We need the piece that forces a thin ball bearing oval in a strain wave gear, 3,000 a year. Measure from its motor-side face, z = 0, into the gear.

The bearing's inner ring has a 58 mm bore and a 1.9 mm wall and lies at z = 0 to 12. It must sit with 0.02 mm interference, pushed out 0.53 mm at two opposite places and drawn in as much between them, each within 0.005 mm. Thrust pushes it toward +z.

A hub drives the piece through six straight lobes, 6 mm wide, 28 mm across and 23 mm at the roots, with 1.3 mm root radii. One lobe lies on the long axis. The hub's 30 mm collar starts at z = 8, and a retaining ring sits just in front of z = 0. The piece must float a few hundredths sideways to centre itself. It carries 2 N m at 3,000 r/min, in grease.

The bearing ring does the rolling work, so this piece only has to hold its shape. The torque is small: 2 N m at about 12.8 mm radius is 156 N, or 26 N a lobe. Soft C45 is enough.

I turn the blank, mill the oval and broach the spline. The oval measures 59.08 × 56.96 mm: 58.02 mm for the press fit, plus and minus twice 0.53 mm. It is gauged to 0.005 mm on the radius, since any error goes straight into the mesh. A 61.2 mm shoulder, 1 mm thick, takes the bearing's thrust.

The splined web is 7.9 mm thick, which leaves at least 0.1 mm between collar and retaining ring. Its slots are 6.06 mm wide, so each flank has 0.03 mm of play for centring, and the corners are rounded to clear the hub's root radii. Behind the web a 52 mm recess makes room for the collar and saves mass.

The part in build123d (millimetres):

```python
"""Cam 80."""

import math
from dataclasses import dataclass
from build123d import *

EDGE = 0.3  # edge break and lead-in
SLIP = 0.02  # play of a pilot in its bore; it comes off the pilot
TIGHT = 0.02  # interference of a press fit
MORE_TEETH = 2  # in the ring than on the flexspline
DEDENDUM, TOPPING = 1.25, 0.1  # in modules; taken off the tips, in mm
WAVE = 1.06  # radial deflection over the balls, in modules
LOBES = 6  # ISO 14 straight-sided spline between hub and cam
SPLINE_LENGTH = 12
SPLINE_CORNER = 1.3  # the hub's spline is end-milled, so its roots are rounded
SPLINE_ROOM = 0.05  # over the spline's tips and roots; the cam centres itself within the play of the flanks
CAM_SHOULDER = 1  # takes the thrust of the wave bearing
CAM_RIM = 3
END_PLAY = 0.1


@dataclass(frozen=True)
class Size:
    """One frame size: teeth, flexspline wall, wave bearing and input hub."""

    teeth: int  # of the flexspline
    module: float
    shift: float  # of the profile, in modules
    bore: float  # of the flexspline, and the wave bearing's outside while it is round
    wall: float
    diaphragm: tuple  # thickness where it is clamped, and at the knee
    band: float  # length of the teeth
    tip_relief: float  # how far their tips have fallen at the rear end
    blend: float  # from the teeth down to the barrel
    knee: float  # radius between barrel and diaphragm
    lead_in: tuple  # chamfers of the mouth and of the wave bearing's outer ring; together they are more than the wave
    cam_d: float
    width: float  # of the wave bearing
    ball: float
    bearing_wall: float
    inset: float  # of the wave bearing behind the gear's face
    mouth_inset: float  # of the flexspline behind the gear's face
    spline_d: float
    spline_root: float
    lobe: float
    lobe_play: float  # on each flank; it costs under 20 seconds of arc at the output
    hub_bore: float
    hub_length: float
    hub_proud: float  # from the hub's end to the cam's face
    clip: tuple  # DIN 471: groove diameter, thickness, width at the back, height of the lugs
    keyway: tuple = ()  # DIN 6885: width, height across the bore
    nose: float = 0  # plain end for set screws

    @property
    def wave(self):
        return WAVE * self.module

    @property
    def cup_ratio(self):
        """Ring fixed: the flexspline falls back two teeth a turn."""
        return -MORE_TEETH / self.teeth

    @property
    def hat_ratio(self):
        """Flexspline fixed: the ring runs on two teeth a turn."""
        return MORE_TEETH / (self.teeth + MORE_TEETH)

    @property
    def flex_root(self):
        return self.module * (self.teeth + 2 * self.shift - 2 * DEDENDUM)

    @property
    def flex_tip(self):
        return self.module * (self.teeth + 2 * self.shift + 2) - 2 * TOPPING

    @property
    def rear_tip(self):
        return self.flex_tip - 2 * self.tip_relief

    @property
    def ring_tip(self):
        """The round flexspline just passes. The teeth engage one module deep from the balls to the mouth, and about a third at their rear end."""
        return self.flex_tip + 2 * SLIP

    @property
    def ball_row(self):
        """From the flexspline's mouth to the balls."""
        return self.inset - self.mouth_inset + self.width / 2

    @property
    def barrel(self):
        return self.bore + 2 * self.wall

    @property
    def cam_web(self):
        return SPLINE_LENGTH - self.hub_proud


S80 = Size(teeth=160, module=0.5, shift=0, bore=77.5, wall=0.45, diaphragm=(0.55, 0.35), band=13, tip_relief=0.25, blend=3, knee=1.5,
           lead_in=(0.2, 0.6), cam_d=58, width=12, ball=7, bearing_wall=1.9, inset=2, mouth_inset=0,
           spline_d=28, spline_root=23, lobe=6, lobe_play=0.03, hub_bore=14, hub_length=23.6, hub_proud=4, clip=(26.6, 1.5, 3.2, 4.7), keyway=(5, 16.3))


def C(size=EDGE):
    """A chamfer on a corner of a half section."""
    return chamfer, size


def R(size):
    """A radius on a corner of a half section."""
    return fillet, size


def half_section(*corners):
    """The half section of a turned piece, from its corners: diameter, z and perhaps C() or R()."""
    with BuildSketch() as section:
        Polygon(*[(c[0] / 2, c[1]) for c in corners], align=None)
        for d, z, (operation, size) in sorted((c for c in corners if len(c) == 3), key=lambda c: c[2][1]):
            operation(section.vertices().sort_by_distance((d / 2, z, 0))[0], size)
    return Plane.XZ * section.face()


def spline_sketch(s, outside, room=0, play=0):
    with BuildSketch() as spline:
        Circle(outside / 2 + room)
        with PolarLocations(outside / 2, LOBES):
            Rectangle(outside, s.lobe + 2 * play, mode=Mode.INTERSECT)
        Circle(s.spline_root / 2 + room)
        fillet([v for v in spline.vertices() if math.hypot(v.X, v.Y) < s.spline_root / 2 + room + 0.01], SPLINE_CORNER - room)
    return spline.sketch


def cam_profile(s):
    """The turned blank: the oval is cut down to its shoulder, and the spline through its bore."""
    shoulder, back, recess = s.cam_d + 2 * s.bearing_wall - 0.6, s.width + CAM_SHOULDER, s.cam_d - 2 * CAM_RIM
    bore, web = s.spline_root + 2 * SPLINE_ROOM, s.cam_web - END_PLAY
    return [(bore, 0, C()), (shoulder, 0), (shoulder, back, C()), (recess, back, C()), (recess, web, R(0.5)), (bore, web, C())]


s = S80

with BuildPart() as part:
    revolve(half_section(*cam_profile(s)), Axis.Z)
    with BuildSketch():
        Circle(s.cam_d)
        Ellipse((s.cam_d + TIGHT) / 2 + s.wave, (s.cam_d + TIGHT) / 2 - s.wave, mode=Mode.SUBTRACT)
    extrude(amount=s.width, mode=Mode.SUBTRACT)
    chamfer(part.edges().group_by(Axis.Z)[0].filter_by(GeomType.ELLIPSE), EDGE)
    extrude(spline_sketch(s, s.spline_d, SPLINE_ROOM, s.lobe_play), s.width, mode=Mode.SUBTRACT)

result = part.part
```
